Switch positions in a wall cabinet must be visible with its door shut. Design the bare door, 800 × 1200 mm. Measure across from its middle, up from its lower edge and out from the wall.

- Outer face at 300 mm; the body's lip is at 276 mm.
- It swings 108° about an upright axis 392 mm right, at 288 mm. Hinge leaves are welded inside.
- A pane of 654 × 1035 mm is glued behind it, centred. Visible area: 280 mm left to 240 mm right, 155 to 1075 mm up.
- A gasket 10 mm wide runs inside, 377.5 mm from the middle at the sides.
- Latch barrel: 22 mm with flats 20 mm apart, 350 mm left, at mid-height.
- At 287 mm out: an M5 thread in the lower edge, 340 mm right; access for screw heads of 8 mm through both end edges, 282 mm right.
- Bare mass: 4 kg at most. 500 a year.

One sheet of 1.2 mm DC01 is laser cut, bent on all four sides and powder coated with its hinge leaves on. It weighs about 3.7 kg; 1.5 mm sheet would bring 4.6 kg.

The window is 624 × 1005 mm. It shows the whole required area and leaves the pane a 15 mm lap for glue. The frame left round it is 88 mm wide at the sides, enough for pane, latch and gasket.

The flanges stiffen this frame. Those at top and bottom are 20 mm deep, but the side ones only 17 mm, because the hinge side swings inwards. Its tip runs on a radius of √(8² + 5²) = 9.4 mm and passes the lip, 12 mm behind the axis, with 2.6 mm to spare. At 20 mm deep it would clear by only 0.7 mm.

Both upright edges have 10 mm chamfers, whose ends the top and bottom flanges close. The latch hole has flats that keep the barrel from turning. A 6.4 mm hole takes a clinch nut M5, and two 9 mm holes let the screw heads through.

The part in CadQuery (millimetres):

```python
"""Door. The origin is the middle of its outer face, 600 up and 300 out from the wall; x points right, y up and z away from the wall."""

import math
import cadquery as cq

SIDES = (-1, 1)
PLAY = 0.2
WIDTH, HEIGHT, DEPTH = 800, 1200, 300
BEND_R = 1.5
RELIEF = 0.7
DOOR_T, DOOR_DEEP, DOOR_CHAMFER = 1.2, 20, 10
DOOR_SIDE = 17  # the hinge side's flange swings 2.6 clear of the body's lip
WINDOW_W, WINDOW_H = 624, 1005
KEEPER_X = 340
KEEPER_DEPTH = 287
ARM_X = 282
ARM_DEPTH = 287
LATCH_X = -350
BARREL_D = 22
BARREL_FLATS = 20
CLEAR = {4: 4.5, 5: 5.5, 6: 6.6, 8: 9, 10: 11}  # holes for screws
CLINCH_HOLE = 6.4


def rounded_bar(plane, axis, half, length, r):
    """A bar along axis, symmetric about its middle, with all but its lowest long edges rounded."""
    return (
        cq.Workplane(plane)
        .workplane(offset=-length / 2)
        .polyline(half + [(-u, z) for u, z in half[::-1]])
        .close()
        .extrude(length)
        .edges(f"|{axis} and (not <Z)")
        .fillet(r)
    )


def make_door():
    x, y, flat = WIDTH / 2, HEIGHT / 2, WIDTH / 2 - DOOR_CHAMFER
    bend, fold_x = DOOR_T + BEND_R, flat - 2
    mitre = DOOR_T * math.tan(math.radians(22.5))

    # front sheet with its chamfers and side flanges
    outside = [(x, -DOOR_SIDE), (x, -DOOR_CHAMFER), (flat, 0)]
    inside = [(x - DOOR_T, -DOOR_SIDE), (x - DOOR_T, -DOOR_CHAMFER - mitre), (flat - mitre, -DOOR_T)]
    length = 2 * (y - bend)
    door = rounded_bar("XZ", "Y", outside, length, bend).cut(
        rounded_bar("XZ", "Y", inside, length, BEND_R)
    )

    # top and bottom flanges
    outside = [(y, -DOOR_DEEP), (y, 0)]
    inside = [(y - DOOR_T, -DOOR_DEEP), (y - DOOR_T, -DOOR_T)]
    door = door.union(
        rounded_bar("YZ", "X", outside, 2 * fold_x, bend).cut(
            rounded_bar("YZ", "X", inside, 2 * fold_x, BEND_R)
        )
    )

    ear = [
        (fold_x, -bend - RELIEF),
        (flat + bend + RELIEF, -bend - RELIEF),
        (x, -DOOR_CHAMFER),
        (x, -DOOR_SIDE),
        (fold_x, -DOOR_DEEP),
    ]
    for s in SIDES:  # the top and bottom flanges close the chamfered corners
        for level in (y, DOOR_T - y):
            door = door.union(
                cq.Workplane("XZ", origin=(0, level, 0))
                .polyline([(s * u, z) for u, z in ear])
                .close()
                .extrude(DOOR_T)
            )

    window = cq.Workplane("XY").rect(WINDOW_W, WINDOW_H).extrude(-DOOR_T).edges("|Z").fillet(1)

    # a round hole with two flats
    barrel = (
        cq.Workplane("XY", origin=(LATCH_X, 0, 0))
        .circle(BARREL_D / 2 + PLAY)
        .extrude(-DOOR_T)
        .intersect(
            cq.Workplane("XY", origin=(LATCH_X, 0, 0))
            .rect(2 * BARREL_D, BARREL_FLATS + PLAY)
            .extrude(-DOOR_T)
        )
    )

    keeper = (
        cq.Workplane("XZ", origin=(KEEPER_X, -y, KEEPER_DEPTH - DEPTH))
        .circle(CLINCH_HOLE / 2)
        .extrude(-DOOR_T)
    )

    # way in for the screw heads, through both end edges
    pivots = (
        cq.Workplane("XZ", origin=(ARM_X, -y, ARM_DEPTH - DEPTH))
        .circle(CLEAR[8] / 2)
        .extrude(-HEIGHT)
    )

    return door.cut(window).cut(barrel).cut(keeper).cut(pivots)


result = make_door()
```
